For a 5:1 reducer we need 1,200 of these idler gears a year, three to a unit. Each meshes with an 18-tooth sun and a fixed 72-tooth ring, both module 0.6, 20 degrees, without shift, and its axis lies 13.5 from theirs. It runs on a 6 mm pin through a drawn needle cup, 10 outside and 9 wide, at up to 1,600 rpm on that pin, both ways, in grease. The space between its two thrust washers is 10.2. Each mesh puts 78 N on a tooth, from opposite sides of the gear.

The tooth count follows from the neighbours: (72 − 18) / 2 = 27. Every tooth is bent one way by the sun and the other way by the ring, so I use 16MnCr5, hobbed and case-hardened, for a tough core under a hard flank.

The width is 10, which leaves 0.2 of end play between the washers and covers the 9 mm cup. The bore is ground after hardening to 0.012 under the cup's 10 mm, because a thin drawn cup takes its roundness from its hole. Between that bore and the tooth roots at 14.7 there remains a wall of 2.4, four modules, enough to keep the rim stiff.

Both faces are ground too, since they run against the washers. The bore has a 0.3 chamfer at each end to start the cup. The teeth are thinned by 0.015, for a little play in each mesh.

CAD program (build123d, mm):

```python
"""Planet."""

from math import acos, cos, degrees, pi, radians, sin, sqrt, tan
from build123d import *

EDGE = 0.3
TIGHT = 0.012  # interference of a bearing seat
PLANET_NEEDLES = (6, 10, 9)
PRESSURE = 20
STAGE_BACKLASH = 0.015
STAGE_M = 0.6
PLANET_Z = 27
PLANET_W = 10
PLANET_BORE = PLANET_NEEDLES[1] - TIGHT


def polar(r, angle):
    return r * cos(radians(angle)), r * sin(radians(angle))


def pitch_d(module, teeth, helix=0):
    return module * teeth / cos(radians(helix))


def flank(module, teeth, backlash, shift=0, helix=0, internal=False):
    """One flank from root to tip, as (radius, degrees from the tooth's middle). Internal: the flank of a ring's gap."""
    r = pitch_d(module, teeth, helix) / 2
    pressure = acos(1 / sqrt(1 + (tan(radians(PRESSURE)) / cos(radians(helix))) ** 2))
    base = r * cos(pressure)
    below, above, play = (1, 1.25, -backlash) if internal else (1.25, 1, backlash)
    root, tip = r + module * (shift - below), r + module * (shift + above)
    half = (pi / 2 + 2 * shift * tan(radians(PRESSURE))) / teeth - play / (2 * r) + tan(pressure) - pressure
    first, last = (sqrt(max(v / base, 1) ** 2 - 1) for v in (root, tip))
    rolls = [sqrt(first**2 + (last**2 - first**2) * k / 4) for k in range(5)]
    points = [(base * sqrt(1 + t * t), degrees(half - t + acos(1 / sqrt(1 + t * t)))) for t in rolls]
    return [(root, points[0][1])] * (root < base) + points


def toothed(module, teeth, backlash, shift=0, helix=0, internal=False, first=0):
    """The outline of a gear, with a tooth at the angle first."""
    side = flank(module, teeth, backlash, shift, helix, internal)
    (root, foot), (tip, land), step = side[0], side[-1], 360 / teeth
    with BuildLine() as tooth:
        for hand in (-1, 1):
            points = [polar(r, hand * a) for r, a in side]
            ThreePointArc(*points[-5::2])
            if len(points) > 5:
                Line(*points[:2])
        ThreePointArc(polar(tip, -land), polar(tip, 0), polar(tip, land))
        ThreePointArc(polar(root, foot), polar(root, step / 2), polar(root, step - foot))
    return Face(Wire([edge.rotate(Axis.Z, first + k * step) for k in range(teeth) for edge in tooth.edges()]))


with BuildPart() as planet:
    extrude(toothed(STAGE_M, PLANET_Z, STAGE_BACKLASH), PLANET_W, dir=(0, 0, 1))
    Hole(PLANET_BORE / 2)
    chamfer([e for e in planet.edges().filter_by(GeomType.CIRCLE) if e.is_closed], EDGE)

result = planet.part
```
